A prosthetic thumb's knuckle turns on two pins, one in the cup that carries the thumb and one in the thumb's base shell. The part wanted runs on both.

Datum: the cup's pin; x toward the shell's pin, z toward the muscle.

- Pins: 2 mm, 6.5 mm apart, fixed in cup and shell.
- Cup: slot 9.3 mm wide, clear to 3.8 mm from the pin. Behind and above the pin a ledge comes in to 2.75 mm; its face lies 17.5° above the rearward horizontal.
- Shell: slot 9.3 mm wide, floor 2.8 mm under its pin; the floor's side corners are rounded to 1 mm, its lip ends 2.6 mm behind that pin, and the slot ends 2.8 mm ahead of it.
- Travel: −1 to 22.5° on each pin. This part stops the closing; the shell butts on the cup when opening.
- Muscle: 9 mm thick, its axis at z 7.2.
- Load: 5 N at a tip 58.5 mm away, 0.29 N m; and some 20 N on the shell, 17.5 mm away, when the wearer sets the thumb, 0.35 N m.
- 20 a year.

With both pins held by the neighbours, the link can be a single solid tongue, which suits slots of only 9.3 mm. It is 9 mm wide.

Round the cup's pin it is a barrel of 3.5 mm radius, which fills the slot; toward the shell it tapers to 2.5 mm. The barrel steps down to 2.5 mm at the rear, 5° below the horizontal. After 22.5° that step stands 17.5° above it and meets the cup's ledge. Under the second pin the link is cut away so that the shell's lip reaches the barrel at the same angle. The cut's side edges are bevelled at 45°, from 1 mm inside the flanks: left sharp, they would run 0.2 mm into the rounded corners of the shell's floor, and stop this pin at about 17°. The flat between the bevels is 7 mm wide, and the shell's floor is flat for 7.3 mm.

A 9.2 mm trough in the back clears the muscle and leaves about 1.5 mm over the bores.

I print it solid in ABS and drill the bores to 2.05 mm. Sideways, the 0.35 N m of setting the thumb on the 8.4 mm between the chamfers gives 6 × 350 / (2 × 8.4²) = 15 MPa.

The part in build123d (millimetres):

```python
"""Thumb link. The thumb's round knuckle, with a tongue that lies inside the base shell; origin on its first pin."""

import math
from collections import namedtuple
from build123d import *

GAP = 0.3  # between printed faces that move
TUBE_D = 8
CLOTH = 0.5
MUSCLE_D = TUBE_D + 2 * CLOTH
Joint = namedtuple("Joint", "pitch radius width lug_radius lug_width drop past shut pin")
Pin = namedtuple("Pin", "d length")
THUMB_KNUCKLE = Joint(6.5, 3.5, 15.2, 2.5, 9, 7.2, 1, 22.5, Pin(2, 14))
PIN_PLAY = 0.05
LEAD_IN = 0.3
THUMB_LIP = 2.6
THUMB_LINK_EDGE = 2.3
THUMB_BEVEL = 1  # in from the flanks; clears the rounded corners of the shell's floor
THUMB_STEP = 185


def outline(corners):
    """A flat face through corners (x, y, radius)."""
    points, edges, ends = [Vector(c[0], c[1]) for c in corners], [], []
    for k, corner in enumerate(corners):
        here, radius = points[k], corner[2]
        back, on = (points[k - 1] - here).normalized(), (points[(k + 1) % len(points)] - here).normalized()
        half = math.acos(back.dot(on)) / 2
        reach = radius / math.tan(half)
        ends.append((here + back * reach, here + on * reach))
        if k:
            edges.append(Edge.make_line(ends[-2][1], ends[-1][0]))
        if radius:
            edges.append(Edge.make_three_point_arc(ends[-1][0], here + (back + on).normalized() * radius * (1 / math.sin(half) - 1), ends[-1][1]))
    return Face(Wire([*edges, Edge.make_line(ends[-1][1], ends[0][0])]))


def across(corners, y0=-50, y1=50):
    """An outline in x and z, drawn out from y0 to y1."""
    return Solid.extrude(Plane.XZ.offset(-y0) * outline(corners), (0, y1 - y0, 0))


def rod(d, a, b):
    """A cylinder from a to b."""
    way = Vector(b) - Vector(a)
    return Solid.make_cylinder(d / 2, way.length, Plane(a, z_dir=way))


def bore(d, z0, z1):
    return rod(d, (0, 0, z0), (0, 0, z1))


ALONG_Y = Rot(-90, 0, 0)


def polar(radius, turn):
    return radius * math.cos(math.radians(turn)), radius * math.sin(math.radians(turn))


def lead_in(d, size=LEAD_IN):
    """The chamfer of a bore that opens upward at the origin."""
    return Pos(0, 0, -size) * Solid.make_cone(d / 2, d / 2 + size + 0.1, size + 0.1)


def running_bore(joint):
    """A pin's bore in a lug, about the y axis."""
    half, d = joint.lug_width / 2, joint.pin.d + PIN_PLAY
    with BuildPart() as hole:
        add(bore(d, -half - GAP, half + GAP))
        add([Rot(turn, 0, 0) * Pos(0, 0, half) * lead_in(d) for turn in (0, 180)])
    return ALONG_Y * hole.part


def muscle_room(joint):
    """The trough in a link's back."""
    return rod(MUSCLE_D + 0.2, (-8, 0, joint.drop), (16, 0, joint.drop))


def behind_step(turn, radius, half):
    """The corner behind and above the thumb's first pin, outside a radius and up from an angle."""
    return across(((0, 0, 0), (*polar(8, turn), 0), (-8, 8, 0), (0, 8, 0)), -half, half) - ALONG_Y * bore(2 * radius, -half, half)


joint = THUMB_KNUCKLE
r, eye, half = joint.radius, joint.lug_radius, joint.lug_width / 2
lean = 90 - math.degrees(math.asin((r - eye) / joint.pitch))
(x0, z0), (x1, z1) = polar(r, lean), polar(eye, lean)
flat, floor = half - THUMB_BEVEL, -eye - GAP
under_floor = outline(((-flat - 6, -8, 0), (flat + 6, -8, 0), (flat + 6, floor + 6, 0), (flat, floor, 0), (-flat, floor, 0), (-flat - 6, floor + 6, 0)))
lip_room = Solid.extrude(Plane.YZ.offset(-THUMB_LIP) * under_floor, (THUMB_LIP + 8, 0, 0))  # for the shell's floor and lip, about the second pin
with BuildPart() as link:
    with BuildSketch(Plane.XZ):
        with BuildLine():
            ThreePointArc((x0, z0), (-r, 0), (x0, -z0))
            Line((x0, -z0), (joint.pitch + x1, -z1))
            ThreePointArc((joint.pitch + x1, -z1), (joint.pitch + eye, 0), (joint.pitch + x1, z1))
            Line((joint.pitch + x1, z1), (x0, z0))
        make_face()
    extrude(amount=half, both=True)
    fillet(link.faces().filter_by(Plane.XZ).edges(), THUMB_LINK_EDGE)
    add(Pos(joint.pitch, 0, 0) * Rot(0, joint.shut, 0) * lip_room, mode=Mode.SUBTRACT)
    add([behind_step(THUMB_STEP, eye, 10), muscle_room(joint)], mode=Mode.SUBTRACT)
    add([Pos(x, 0, 0) * running_bore(joint) for x in (0, joint.pitch)], mode=Mode.SUBTRACT)

result = link.part
```
